In a robot's elbow, a belt at the rear must drive a hollow reducer further forward. Design the rotating link between them. It runs at up to 6,250 rpm and carries 1.1 N m at peak.

Distances run rearward from the end face of the reducer's input. That input is 32 mm across, with a 19 mm bore and six M3 threads on a 25.5 mm circle, and it can be reached only from the rear. A 40 × 52 × 7 mm ball bearing sits from 86.5 to 93.5 mm; its outer ring may slide. The belt, 3 mm HTD pitch and 6 mm wide, runs from 106 to 112 mm at 1:1 from a 48-tooth pulley with rims. It is endless and goes on last.

A cable tube, 18 mm across, which turns only with the forearm, passes right through. A fixed shield of 42 mm bore surrounds the space ahead of the bearing. It is cut away on one side, where the heads of fixed screws stand 20.3 mm from the axis. 800 a year.

I make pulley, shaft and coupling as one aluminium turning, 116 mm long. Pilot, journal and pulley are cut in one chucking, so they run true to each other at 6,250 rpm.

At the front a 3 mm deep rim slips over the reducer's 32 mm end and centres the quill. Behind it a 4 mm web takes six M3 screws. Its 19 mm hole clears the cable tube by 0.5 mm all round. The rest is bored to 32 mm from the rear: the screw heads reach out to 31 mm, so they and their key pass through.

The body is 37 mm across, which leaves a 2.5 mm wall, 2.5 mm to the shield and 1.8 mm to the screw heads in its open side. A 40 mm journal carries the bearing's inner ring against a 43 mm shoulder. The reducer fixes the quill endwise, and the outer ring follows.

The 48 grooves are milled 9 mm long, for the 6 mm belt. There is no outer rim, so the belt slides on; the motor's pulley guides it.

The model, in build123d:

```python
"""J4 quill."""

import math
from collections import namedtuple
from build123d import *

DRAFT = 1
LEAD = 0.5
SNUG = 0.01
PITCH = {3: 0.5, 4: 0.7, 5: 0.8, 6: 1, 8: 1.25, 10: 1.5}
CLEAR = {3: 3.4, 4: 4.5, 5: 5.5, 6: 6.6, 8: 9, 10: 11}
Motor = namedtuple("Motor", "watts side ear stator brake_d brake encoder_d encoder pilot spigot pcd screw shaft reach grams leads")
SMALL = Motor(100, 40, 5, 48, 38, 28, 36, 19, 30, 2, 46, 4, 8, 22, 600, "side")  # J4's motor has the same flange and spigot
Hollow = namedtuple("Hollow", "bore shaft end pcd out")
J4_INPUT = Hollow(19, 24, 32, 25.5, 34.5)
Bearing = namedtuple("Bearing", "bore od wide")
QUILL_BEARING = Bearing(40, 52, 7)
Tooth = namedtuple("Tooth", "pitch wide line back groove deep")
HTD3 = Tooth(3, 6, 0.38, 0.85, 2, 1.3)
Belt = namedtuple("Belt", "tooth driver teeth span")  # teeth on the motor and on the driven pulley
J4_BELT = Belt(HTD3, 48, 48, 51)
HUB_LONG = 7.5
PULLEY_RIM = 1
BELT_Z = HUB_LONG + PULLEY_RIM + 1  # from a pulley's nose to its belt
ELBOW_REAR = -56
J4_SEAT = 72
UP, DOWN = (Align.CENTER, Align.CENTER, Align.MIN), (Align.CENTER, Align.CENTER, Align.MAX)
WAYS = {"+X": (1, 0, 0), "-X": (-1, 0, 0), "+Y": (0, 1, 0), "-Y": (0, -1, 0), "+Z": (0, 0, 1), "-Z": (0, 0, -1)}
Holes = namedtuple("Holes", "kind places d depth")  # kind: drill, tap, ream, seat (H7, with a lead-in) or sink (flat-bottomed)


def facing(way, x=0, y=0, z=0):
    """A place on a face that looks that way."""
    return Plane((x, y, z), x_dir=(0, 1, 0) if way[1] == "X" else (1, 0, 0), z_dir=WAYS[way]).location


def around(place, pcd, angles):
    return [place * Rot(0, 0, a) * Pos(pcd / 2, 0) for a in angles]


def ring(place, pcd, count, start=0):
    return around(place, pcd, [start + 360 * k / count for k in range(count)])


def lift(places, high):
    return [p * Pos(0, 0, high) for p in places]


def lean(high, angle=DRAFT):
    return high * math.tan(math.radians(angle))


def clear(places, d, depth):
    return Holes("drill", places, CLEAR[d], depth)


def rounds(places, d, high, mode=Mode.ADD, taper=0):
    """Round bosses or pockets that stand on these places; a negative height hangs below them."""
    with Locations(*places):
        if taper:
            Cone(d / 2, d / 2 - lean(high, taper), high, align=UP, mode=mode)
        else:
            Cylinder(d / 2, abs(high), align=UP if high > 0 else DOWN, mode=mode)


def cut_holes(*patterns):
    for kind, places, d, depth in patterns:
        rounds(places, d, -depth, Mode.SUBTRACT)
        if kind == "tap":  # the drill goes on beyond the thread
            rounds(places, round(d - PITCH[d], 1), -depth - 2 * PITCH[d], Mode.SUBTRACT)
        if kind == "seat":
            with Locations(*lift(places, -LEAD)):
                Cone(d / 2, d / 2 + LEAD, LEAD, align=UP, mode=Mode.SUBTRACT)


def half_section(*points):
    """The section of a round piece through corners (diameter, z); a third number chamfers that corner."""
    with BuildSketch(Plane.XZ) as section:
        with BuildLine():
            Polyline(*[(p[0] / 2, p[1]) for p in points], close=True)
        make_face()
        for d, z, size in (p for p in points if len(p) > 2):
            chamfer(section.vertices().sort_by_distance((d / 2, z, 0))[0], size)
    return section.sketch


Turned = namedtuple("Turned", "outside bore holes")


def pitch_d(wheel):
    """Of a pulley, or of a belt's driven pulley."""
    return wheel.teeth * wheel.tooth.pitch / math.pi


def tip_d(wheel):
    return round(pitch_d(wheel) - 2 * wheel.tooth.line, 2)


def grooves(wheel, z, long):
    """The grooves of a toothed pulley."""
    tooth = wheel.tooth
    with BuildSketch(Plane.XY.offset(z)) as gaps:
        with PolarLocations(tip_d(wheel) / 2 - tooth.deep + tooth.groove, wheel.teeth, 180 / wheel.teeth):
            SlotCenterToCenter(tooth.groove, tooth.groove)
    extrude(gaps.sketch, amount=long, mode=Mode.SUBTRACT)


def turn_part(piece):
    revolve(half_section(*piece.outside, *reversed(piece.bore)), Axis.Z)
    cut_holes(*piece.holes)


QUILL_TEETH_LONG = HTD3.wide + 3
QUILL_BACK = J4_SEAT - J4_INPUT.out - ELBOW_REAR  # from the reducer's input end to the bearing's rear face
QUILL_TEETH_Z = QUILL_BACK + SMALL.spigot + BELT_Z
QUILL_GRIP, QUILL_BORE = 4, 32
QUILL = Turned([(37, -3, 0.3), (37, QUILL_BACK - 9), (QUILL_BEARING.bore + SNUG, QUILL_BACK - 9, LEAD), (QUILL_BEARING.bore + SNUG, QUILL_BACK), (43, QUILL_BACK), (43, QUILL_BACK + 2),
                (tip_d(J4_BELT), QUILL_BACK + 2, 0.3), (tip_d(J4_BELT), QUILL_TEETH_Z + QUILL_TEETH_LONG - 1, 0.3)],
               [(J4_INPUT.end, -3, LEAD), (J4_INPUT.end, 0), (J4_INPUT.bore, 0), (J4_INPUT.bore, QUILL_GRIP), (QUILL_BORE, QUILL_GRIP),
                (QUILL_BORE, QUILL_TEETH_Z + QUILL_TEETH_LONG - 1, LEAD)], [clear(ring(facing("-Z"), J4_INPUT.pcd, 6), 3, QUILL_GRIP)])

with BuildPart() as quill:
    turn_part(QUILL)
    grooves(J4_BELT, QUILL_TEETH_Z - 1, QUILL_TEETH_LONG)

result = quill.part
```
